Design the lower half of a small stacking plug, which carries four contacts and closes an ABS shell. Origin: plug centre and underside, x toward the lead. The shell is 12.8 mm square inside at its mouth, drafted 0.55° a side, with its ceiling at z 5.3, blind 1.6 mm holes 1.8 mm deep above that at x -4, y ±4, and side windows at x ±2.4-5.6, z 3.4-4.5. Its neck has cheeks 5.7 mm apart from x 7.9 out to x 11.5, which flare inward to 6.5 mm at x 6.3, and a pocket over x 7.2-10.2, up to z 6.9.

A 5.6 x 1.4 mm ribbon lies there at z 3.5 to 4.9 and may be pulled with 20 N. The contacts are strips 0.25 x 1.6 mm at x 1.65 (y -0.8 and 2.4) and 4.65 (y -2.4 and 0.8), spaced 1.6 mm across by turns, with their lower ends bent 0.72 mm toward x 3.15. Below, the insert grips two 4.8 x 1.8 mm studs at x -4, y ±4, and enters a 3.3 x 9.9 mm socket at x 3.15, whose rim is 6.1 x 12.6 mm outside and as high as the studs. The plug is pulled off often. 50,000 a year.

The insert grips the plug below, so unplugging tries to pull it out of its shell. Two hexagonal pegs pressed into the shell's holes take that pull. Four barbs on spring arms hold the sides, and solvent joins the neck; its 18 mm² should hold about 90 N at 5 MPa. ABS suits all three, and slides mould the slit under the arms.

Each arm is 1 mm thick and about 4.5 mm long, and bends 0.3 mm: 1.5 x 1 x 0.3 / 4.5² = 2.2% strain, once, as the plug shuts.

The space between the studs below is 3.2 mm, so a 3.3 mm tube grips both, and a cross rib bears on them from the side. A 2.8 x 9.4 mm tongue enters the socket, with a slot for each contact running through it.

On the neck floor a rounded rib lifts the ribbon into the pocket, so the bend holds it against a tug.

CAD program (CadQuery, mm):

```python
"""Plug insert."""

import math
import cadquery as cq

GRID = 8
STUD_D = 4.8
STUD_GRIP = 0.05  # set on trial mouldings, as for every brick
FINE_DRAFT = 0.55
PLAY = 0.1  # at the arms and barbs; half of it a side between insert and shell, at the ceiling
LATCH_PLAY = 0.05  # behind the barbs; the pegs keep the insert pressed home
PEG_HOLE_D, PEG_GRIP = 1.6, 0.08  # hexagonal pegs, so much larger across their corners than their round holes
SIDES = (-1, 1)
LEAD_IN, BORE_CHAMFER = 0.3, 0.2  # at the contacts' slots, and on the pegs' tips
LEAD_IN_ANGLE = 30
BARB_LAND = 0.15
PLUG_W, PLUG_H, PLUG_WALL, PLUG_ROOF = 15.8, 6.4, 1.5, 1.1
PLUG_INSIDE = PLUG_W - 2 * PLUG_WALL
SOCKET_X = 3.15
TONGUE = (2.8, 8.8, 9.4)
NECK_X, NECK_W, CORE_Z = 11.5, 7.8, 4.2
NECK_PANEL_X = 8.75
NECK_PANEL_H = 0.15
NECK_CHEEK = 1.05
UNDER_PANEL = (4, 4.4)
HUMP_X = 8.7
HUMP_W = 1.2
HUMP_Z = 4.6
NECK_FLARE = 0.4  # a side, toward the contacts
NECK_GAP = 0.025  # a side: solvent is drawn in between the cheeks and the insert's neck, whose 18 mm2 then hold about 90 N
LATCH_W, LATCH_Z = 3.2, (3.4, 4.5)
INSERT_Z, INSERT_T = 2, 1
ARM_T, ARM_POST = 1, (1.1, 2.2)  # the arms are strained about 2% once, as the plug is shut
INSERT_BARB, INSERT_BARB_W = 0.3, 0.9
PLUG_PEG_L = 1.6
PLUG_POST_R = 1
TUBE_D, TUBE_BORE, TONGUE_Z = GRID - STUD_D + 2 * STUD_GRIP, 1.3, 0.2
RIB_GRIP = 0.02  # as much as the drafted front wall grips, so that the studs centre the plug
CROSS_RIB_X = ((STUD_D - GRID) / 2 - RIB_GRIP, 0)
CONTACT_T, CONTACT_W, CONTACT_PITCH, CONTACT_ROW = 0.25, 1.6, 1.6, 1.5
CONTACT_TAB = 0.72
CONTACT_ANGLE = 75
CONTACT_PLAY = 0.05
CORE_D = 1.4
CORES = (-1.5, -0.5, 0.5, 1.5)


def lean(length, angle):
    """What a drafted face gives way over that length."""
    return length * math.tan(math.radians(angle))


def mirrored(half):
    """An outline from the corners of its +y half, which are listed by rising x."""
    return [(x, -y) for x, y in half if y] + list(half[::-1])


def peg(length):
    """A hexagonal peg with a pointed end, standing on the origin; its corners are crushed in a round hole."""
    return (
        cq.Workplane("XY")
        .polygon(6, PEG_HOLE_D + PEG_GRIP)
        .extrude(length)
        .faces(">Z")
        .edges()
        .chamfer(BORE_CHAMFER)
    )


PLUG_CEILING_Z = PLUG_H - PLUG_ROOF
PLATE_TOP_Z = INSERT_Z + INSERT_T
INSERT_HALF = PLUG_INSIDE / 2 - lean(PLUG_CEILING_Z, FINE_DRAFT) - PLAY / 2
ARM_END_X, ARM_Z = (GRID + LATCH_W) / 2 - PLAY, LATCH_Z[0] + LATCH_PLAY
CHANNEL_HALF_W = NECK_W / 2 - NECK_CHEEK
CHANNEL_FLOOR_Z = CORE_Z - CORE_D / 2
STUDS = [(-GRID / 2, side * GRID / 2) for side in SIDES]
TAB_REACH = CONTACT_TAB + CONTACT_T / 2 * math.cos(math.radians(CONTACT_ANGLE))
FRONT, REAR = -1, 1
ROWS = dict(zip(CORES, (REAR, FRONT, REAR, FRONT)))


def barrel(across, straight, length, height):
    """The contact socket's tongue: straight sides and bulged ends."""
    x0, x1, y = SOCKET_X - across / 2, SOCKET_X + across / 2, straight / 2
    return (
        cq.Workplane("XY")
        .moveTo(x0, -y)
        .threePointArc((SOCKET_X, -length / 2), (x1, -y))
        .lineTo(x1, y)
        .threePointArc((SOCKET_X, length / 2), (x0, y))
        .close()
        .extrude(height)
        .edges("|Z")
        .fillet(0.4)
    )


def contact_slot(length, height):
    """A slot for one contact, with a lead-in at the top, where the contact enters."""
    width = CONTACT_W + 2 * CONTACT_PLAY
    flare = 2 * lean(LEAD_IN, LEAD_IN_ANGLE)
    lead_in = (
        cq.Workplane("XY", origin=(0, 0, height - LEAD_IN))
        .rect(length, width)
        .workplane(offset=LEAD_IN)
        .rect(length + flare, width + flare)
        .loft()
    )
    return cq.Workplane("XY").rect(length, width).extrude(height).union(lead_in)


def make_plug_insert():
    half = INSERT_HALF
    body = cq.Workplane("XY", origin=(0, 0, INSERT_Z)).rect(2 * half, 2 * half).extrude(INSERT_T)

    # two posts end in pegs that are pressed into the shell's studs: they locate the insert and take the pull of unplugging
    post_h = PLUG_CEILING_Z - PLATE_TOP_Z
    post = (
        cq.Workplane("XY", origin=(0, 0, PLATE_TOP_Z))
        .circle(PLUG_POST_R + lean(post_h, FINE_DRAFT))
        .extrude(post_h, taper=FINE_DRAFT)
        .union(peg(PLUG_PEG_L).translate((0, 0, PLUG_CEILING_Z)))
    )
    for x, y in STUDS:
        body = body.union(post.translate((x, y, 0)))

    # each side post stops on the shell's ceiling and carries two spring arms with a barb at the tip
    side_posts = (
        cq.Workplane("XY", origin=(0, 0, PLATE_TOP_Z))
        .pushPoints([(0, side * (half - ARM_POST[1] / 2)) for side in SIDES])
        .rect(*ARM_POST)
        .extrude(post_h)
    )
    arms = (
        cq.Workplane("XY", origin=(0, half - ARM_T / 2, ARM_Z))
        .rect(2 * ARM_END_X, ARM_T)
        .extrude(PLUG_CEILING_Z - PLAY - ARM_Z)
    )
    crest = PLUG_INSIDE / 2 - lean(LATCH_Z[0], FINE_DRAFT) + INSERT_BARB
    for side in SIDES:
        barb = (
            cq.Workplane("YZ", origin=(side * ARM_END_X, 0, 0))
            .polyline([(half, ARM_Z), (crest, ARM_Z), (crest, ARM_Z + BARB_LAND), (half, LATCH_Z[1] - PLAY)])
            .close()
            .extrude(-side * INSERT_BARB_W)
        )
        arms = arms.union(barb)
    body = body.union(side_posts).union(arms).union(arms.mirror("XZ"))

    # floor of the neck, with the rib that bends the lead up into the shell's pocket
    neck_half = CHANNEL_HALF_W - NECK_GAP
    neck = (
        cq.Workplane("XY", origin=(0, 0, INSERT_Z))
        .polyline(mirrored([(half, neck_half + NECK_FLARE), (PLUG_W / 2, neck_half), (NECK_X, neck_half)]))
        .close()
        .extrude(CHANNEL_FLOOR_Z - INSERT_Z)
    )
    hump = (
        cq.Workplane("XZ")
        .moveTo(HUMP_X - HUMP_W / 2, CHANNEL_FLOOR_Z)
        .lineTo(HUMP_X - HUMP_W / 2, HUMP_Z - HUMP_W / 2)
        .threePointArc((HUMP_X, HUMP_Z), (HUMP_X + HUMP_W / 2, HUMP_Z - HUMP_W / 2))
        .lineTo(HUMP_X + HUMP_W / 2, CHANNEL_FLOOR_Z)
        .close()
        .extrude(neck_half, both=True)
    )
    under_panel = (
        cq.Workplane("XY", origin=(NECK_PANEL_X, 0, INSERT_Z))
        .rect(*UNDER_PANEL)
        .extrude(NECK_PANEL_H)
    )
    body = body.union(neck).union(hump).cut(under_panel)

    # cross rib and tube grip two studs; the tongue enters the socket of the plug below
    cross_rib = (
        cq.Workplane("XY", origin=(sum(CROSS_RIB_X) / 2, 0, 0))
        .rect(CROSS_RIB_X[1] - CROSS_RIB_X[0], 2 * half)
        .extrude(INSERT_Z)
    )
    tube = (
        cq.Workplane("XY", origin=(-GRID / 2, 0, 0))
        .circle(TUBE_D / 2)
        .circle(TUBE_BORE / 2)
        .extrude(INSERT_Z)
    )
    tongue = barrel(*TONGUE, INSERT_Z - TONGUE_Z).translate((0, 0, TONGUE_Z))
    body = body.union(cross_rib).union(tube).union(tongue)

    inward, outward = TAB_REACH, CONTACT_T / 2
    slot = contact_slot(inward + outward, PLATE_TOP_Z)
    for core, row in ROWS.items():
        x = SOCKET_X + row * (CONTACT_ROW + (outward - inward) / 2)
        body = body.cut(slot.translate((x, core * CONTACT_PITCH, 0)))
    return body


result = make_plug_insert()
```
